On top of a motor's rear housing, a pocket holds the plug joint of the brake's leads. It must be closed against dust and splashes to IP65, and opened with a screwdriver when the brake is serviced.

- The pocket's mouth is 26 mm square with 4.5 mm corner radii, in the middle of a flat pad that narrows from 42 to 41 mm in width.
- Four M3 threads stand at the corners of a 32 mm square about the same centre. Their screws carry washers 6.5 mm in diameter.
- A flat rubber seal lies between pad and cover. It is 1 mm thick and is pressed to 0.8 mm.
- The motor is handled roughly before it is built into a robot.
- 12,000 a year.

A flat seal needs a flat, stiff plate, and nothing here calls for a formed edge. The cover is a square of DC01 steel, 1.2 mm thick, blanked with its holes in one stroke and painted against rust.

It measures 41.5 mm, so its left and right sides follow the pad's edges within 0.3 mm and offer little to catch on. This gives a sealing band 7.75 mm wide round the mouth. The screws stand outside the sealing line, with about 4.5 mm between each hole and the mouth's rounded corner.

Holes are 3.2 mm for M3. The washers end 1.5 mm inside the edge, so they press on full metal. The corners are rounded 3 mm to spare hands and paint.

The model, in FreeCAD:

```python
"""Wiring cover."""

import FreeCAD as App
import Part
from FreeCAD import Vector

COVER_HOLES = 32
COVER_W = 41.5
COVER_T = 1.2


def square_of(pitch, x=0, y=0):
    return [(x + i * pitch / 2, y + j * pitch / 2) for i, j in ((1, 1), (-1, 1), (-1, -1), (1, -1))]


def screwed_plate(width, length, thickness, holes, corner=3, hole=3.2):
    plate = Part.makeBox(width, length, thickness, Vector(-width / 2, -length / 2, 0))
    uprights = [e for e in plate.Edges if e.BoundBox.ZLength > thickness / 2]
    plate = plate.makeFillet(corner, uprights)
    for x, y in holes:
        plate = plate.cut(Part.makeCylinder(hole / 2, thickness + 2, Vector(x, y, -1)))
    return plate


cover = screwed_plate(COVER_W, COVER_W, COVER_T, square_of(COVER_HOLES))

result = cover
Part.show(result)
```
